- Ten of these hang a battery cradle and a sensor mount from a drone's frame, through its plastic belly.
- Heights are from the belly's outer face. The belly is 2 mm thick, with a 10 mm hole for each post.
- The frame plate's underside is at 24.5 mm; an M4 screw comes down 7.5 mm below it.
- The cradle or mount bears at height 0; an M4 screw comes up as far as 9.2 mm.
- An O-ring of 9 mm bore and 2 mm cord lies on the belly's inner face, and should hold the belly down and keep water out.
- The plastic must not be part of the clamped stack.
- Load: about 25 N of pull each in flight; take ten times that for a hard landing.
- 600 a year.

The screws must not clamp the plastic belly, or it would creep and the battery would come loose. So the post runs the full 24.5 mm from frame to cradle, and the belly only floats round it.

It is turned from 12 mm drawn 6061 bar. The lower 3.6 mm is a 9 mm neck, which passes the belly's hole with 0.5 mm a side and carries the O-ring. The shoulder stands 1.6 mm above the belly's inner face, so the 2 mm cord is squeezed by a fifth. That seals the hole and presses the belly down.

An M4 thread runs right through, which takes both screws with one tapping and leaves about 8 mm between their tips. At the neck 250 N acts on 51 mm², only 5 MPa. Everything is cut from one end before parting off, which suits 600 a year.

The part in build123d (millimetres):

```python
"""Belly post."""

from build123d import *

ARM_Z = 442
BELLY_Z = 393
SHELL_WALL = 2
FRAME_T, FRAME_GAP = 2.5, 44
FLOOR_Z = ARM_Z - FRAME_GAP / 2
UNDER_Z = FLOOR_Z - FRAME_T
POST_D = 12
POST_NECK = 9
POST_RING_FITTED = 1.6
POST_H = UNDER_Z - BELLY_Z


def half_section(outline, along="Z"):
    """The half section of a turned piece, from (radius, length) corners."""
    with BuildSketch(Plane.XZ if along == "Z" else Plane.XY) as section:
        with BuildLine():
            Polyline(*(p if along == "Z" else p[::-1] for p in outline), close=True)
        make_face()
    return section.sketch


POST_SHOULDER = SHELL_WALL + POST_RING_FITTED
POST_OUTLINE = [(0, 0), (POST_NECK / 2 - 0.3, 0), (POST_NECK / 2, 0.3), (POST_NECK / 2, POST_SHOULDER), (POST_D / 2, POST_SHOULDER), (POST_D / 2, POST_H - 0.3), (POST_D / 2 - 0.3, POST_H), (0, POST_H)]

with BuildPart() as post:
    revolve(half_section(POST_OUTLINE), Axis.Z)
    Hole(2)  # M4 through

result = post.part
```
